- Two of these parts, identical, form a collar round the door opening of a control cabinet. The collar's front edge seals against a gasket in the door.
- Datum: the front face of the cabinet's rim, a 1.52 mm steel sheet. Its opening is 366.2 mm wide and 416.2 mm high, with corners of 3.5 mm radius.
- Door: when latched, its inner face lies 23.5 mm in front of the datum. It carries a foam gasket 6 mm thick, centred on the opening's edge, which should be pressed by a third.
- Lock: at mid-height, its cam slides across the opening's edge and bears on the rim's back face.
- A mounting plate of 340 x 370 mm must pass through the collar.
- Load: the gasket's pressure only.
- Dry workshop with dust and mill scale; the cabinet is to reach IP54.
- Needed: 300 a year.

Each half is a U, folded from a laser-cut strip of 1.52 mm DC01. That matches the rim's sheet, to which it is TIG welded before both are coated. Two bends make a half, and 300 a year need no special tool.

The strip is 21 mm wide. It starts flush with the rim's back, because anything behind that face would block the lock's cam. It ends 19.5 mm in front of the rim, 4 mm short of the door's face, and so presses 2 mm into the 6 mm gasket. The laser leaves its long edges sharp, and hands reach past them into the cabinet. Their four corners are therefore broken by 0.4 mm before the strip is folded. That leaves a flat of 0.7 mm on each edge. The short ends stay square for their weld.

Outside, the U is 366 mm wide, which leaves 0.1 mm a side in the opening. The bends have an inner radius of 2 mm, hence 3.5 mm outside, and follow the opening's corners without a gap to fill.

The halves meet at mid-height with 0.2 mm between their ends. These joints must be welded shut too, or dust gets past the gasket there. The lock's cam crosses one of them, so no bead may stand behind the rim's back. Inside, 363 x 413 mm stay clear for the mounting plate.

The part in FreeCAD (millimetres):

```python
"""Cabinet lip. Half of the collar that stands in the rim's opening and presses a third into the door's gasket.

The origin is the opening's middle on the rim's back face, 1.52 behind the brief's datum; z points toward the door."""

import FreeCAD as App
import Part
from FreeCAD import Vector

SHEET_T = 1.52
SHEET_R = 2
EDGE_BREAK = 0.4  # off the corners of the long edges, which hands meet
CABINET_W = 400
CABINET_H = 450
DOOR_D, DOOR_GAP = 19, 6
RIM_W, GASKET_T = 17, 6
OPENING_W, OPENING_H = CABINET_W - 2 * RIM_W, CABINET_H - 2 * RIM_W


def rounded_block(u, start, v, r, length):
    """Block from -u to u and from start to v, its two upright edges at v rounded to r."""
    block = Part.makeBox(2 * u, v - start, length, Vector(-u, start, 0))
    corners = [e for e in block.Edges
               if e.BoundBox.ZLength > length / 2 and abs(e.CenterOfMass.y - v) < 0.01]
    return block.makeFillet(r, corners)


u, v = OPENING_W / 2, OPENING_H / 2
length = DOOR_GAP + DOOR_D - GASKET_T * 2 / 3

outside = rounded_block(u, 0.1, v, SHEET_R + SHEET_T, length)
# The inside starts lower, to leave the collar open at its ends
inside = rounded_block(u - SHEET_T, -1, v - SHEET_T, SHEET_R, length)

lip = outside.cut(inside)

# The short edges at the ends stay square for their weld
long_edges = [e for e in lip.Edges
              if e.BoundBox.ZLength < length / 2 and e.CenterOfMass.y > 1]
result = lip.makeChamfer(EDGE_BREAK, long_edges)
Part.show(result)
```
